Two decorative struts meet at the middle of each side of a small robot, and this block joins them to the frame rail. The datum is the centre of the slot in the rail's outer face. A 2 mm plate lies on that face, with a 5.1 mm square hole at the datum and holes for M4 screws at ±7 mm along the rail, where nuts wait in the 5.2 mm slot. The struts are 8 mm rods whose upper ends lie 10 mm to either side, 13 mm up and 14 mm out from the rail, and they fall away at 30 degrees. Each has a tapped M3 hole 4 mm from its end, facing up square to the rod. Only knocks load it. Screws must be reached from outside; twenty a year.

All the angles meet in this piece, so it is sintered from PA12, which forms sloping holes as easily as straight ones.

Two blind sockets of 8.3 mm take the rods with 0.3 mm of play and are 8 to 11 mm deep. An ear over each reaches 8 mm above the rod's axis and seats an M3 screw, which locks the rod through its tapped hole.

The M4 screws go in from outside through 7.6 mm wells and bear on 4.5 mm of nylon, enough for trim that only gets knocked.

A square tongue of 4.8 mm passes through the plate and 1.5 mm into the rail's slot. It lines up block, plate and rail before any screw is tight. The front is rounded toward the top, 19 mm deep.

The part in build123d (millimetres):

```python
"""Strut block. Takes both struts of a side in sockets; a screw through each ear locks its strut, and two from outside hold the block on the rail. z runs outward from the strut plate."""

import math
from build123d import *

CLEAR = {2: 2.4, 2.2: 2.6, 2.5: 2.9, 2.9: 3.3, 3: 3.4, 4: 4.5}
LEAD_IN = 0.5
PRINT_PLAY = 0.3  # of a seat that is used as it is sintered
PROFILE = 20
SLOT_W = 5.2
RAIL_Y, RAIL_Z = 110, 115  # centre lines
RAIL_OUT = RAIL_Y + PROFILE / 2
TONGUE_W, TONGUE_H = SLOT_W - 0.4, 1.5  # locates a piece in a slot
BLOCK_BOLT_X = 7
STRUT_Y, STRUT_TOP, STRUT_SLOPE = 134, (10, 128), 30
TUBE_D = 8
TUBE_L = 55
TUBE_CROSS = 4
STRUT_PLATE_W = 42
STRUT_PLATE_T = 2
BLOCK_DEPTH, BLOCK_EAR, BLOCK_BACK, BLOCK_SEAT = 19, 8, 11, 4.5
BOTH = (-1, 1)
CUT = Mode.SUBTRACT


def block(xs, ys, zs, mode=Mode.ADD):
    """A box between two values on each axis."""
    with Locations(tuple(sum(span) / 2 for span in (xs, ys, zs))):
        Box(*(abs(b - a) for a, b in (xs, ys, zs)), mode=mode)


def rounds(d, span, places=((0, 0),), mode=Mode.ADD, along="Z"):
    """Bosses or holes along an axis, over a span, at places on the other two axes."""
    middle = sum(span) / 2
    centres = [{"X": (middle, a, b), "Y": (a, middle, b), "Z": (a, b, middle)}[along] for a, b in places]
    with Locations(*centres):
        Cylinder(d / 2, abs(span[1] - span[0]), rotation={"X": (0, 90, 0), "Y": (90, 0, 0), "Z": (0, 0, 0)}[along], mode=mode)


def outline(points, plane=Plane.XY):
    with BuildSketch(plane) as sketch:
        with BuildLine():
            Polyline(*points, close=True)
        make_face()
    return sketch.sketch


def polar(r, degrees):
    return r * math.cos(math.radians(degrees)), r * math.sin(math.radians(degrees))


def mirrored(points):
    """A half outline and its mirror image in x, as one loop."""
    return [*points, *((-x, y) for x, y in reversed(points))]


STRUT_WAY = Vector(*polar(1, -STRUT_SLOPE))
BLOCK_BOLTS = [(s * BLOCK_BOLT_X, 0) for s in BOTH]


def strut_plane(s):
    """In the block's coordinates: z down the strut toward side s, x square to it and upward."""
    origin = (s * STRUT_TOP[0], STRUT_TOP[1] - RAIL_Z, STRUT_Y - RAIL_OUT - STRUT_PLATE_T)
    return Plane(origin, x_dir=(-s * STRUT_WAY.Y, STRUT_WAY.X, 0), z_dir=(s * STRUT_WAY.X, STRUT_WAY.Y, 0))


ear = [strut_plane(1).from_local_coords((up, 0, along)) for up, along in ((BLOCK_EAR, -1), (BLOCK_EAR, 11), (3, 11), (1.5, 8), (-6, 8))]
top = ear[0].Y
with BuildPart() as head:
    extrude(outline(mirrored([*((p.X, p.Y) for p in ear), (9, 0)])), BLOCK_DEPTH, dir=(0, 0, 1))
    with BuildSketch(Plane.YZ):
        with BuildLine():
            Polyline((top, 11), (top, 0), (0, 0), (0, BLOCK_DEPTH - 4), (10, BLOCK_DEPTH))
            ThreePointArc((10, BLOCK_DEPTH), (top - 3, BLOCK_DEPTH - 2), (top, 11))
        make_face()
    extrude(amount=STRUT_PLATE_W, both=True, mode=Mode.INTERSECT)
    extrude(outline(mirrored([(13.5, 4), (12, -5.5)])), BLOCK_BACK, dir=(0, 0, 1))
    block(*[(-TONGUE_W / 2, TONGUE_W / 2)] * 2, (-STRUT_PLATE_T - TONGUE_H, 0))  # through the plate, into the slot
    chamfer(head.edges().group_by(Axis.Z)[0], LEAD_IN)
    rounds(CLEAR[4], (0, BLOCK_SEAT), BLOCK_BOLTS, CUT)
    rounds(7.6, (BLOCK_SEAT, BLOCK_DEPTH), BLOCK_BOLTS, CUT)
    for s in BOTH:
        with Locations(strut_plane(s)):
            rounds(TUBE_D + PRINT_PLAY, (0, TUBE_L), mode=CUT)
            rounds(CLEAR[3], (0, BLOCK_EAR), [(0, TUBE_CROSS)], CUT, "X")

result = head.part
```
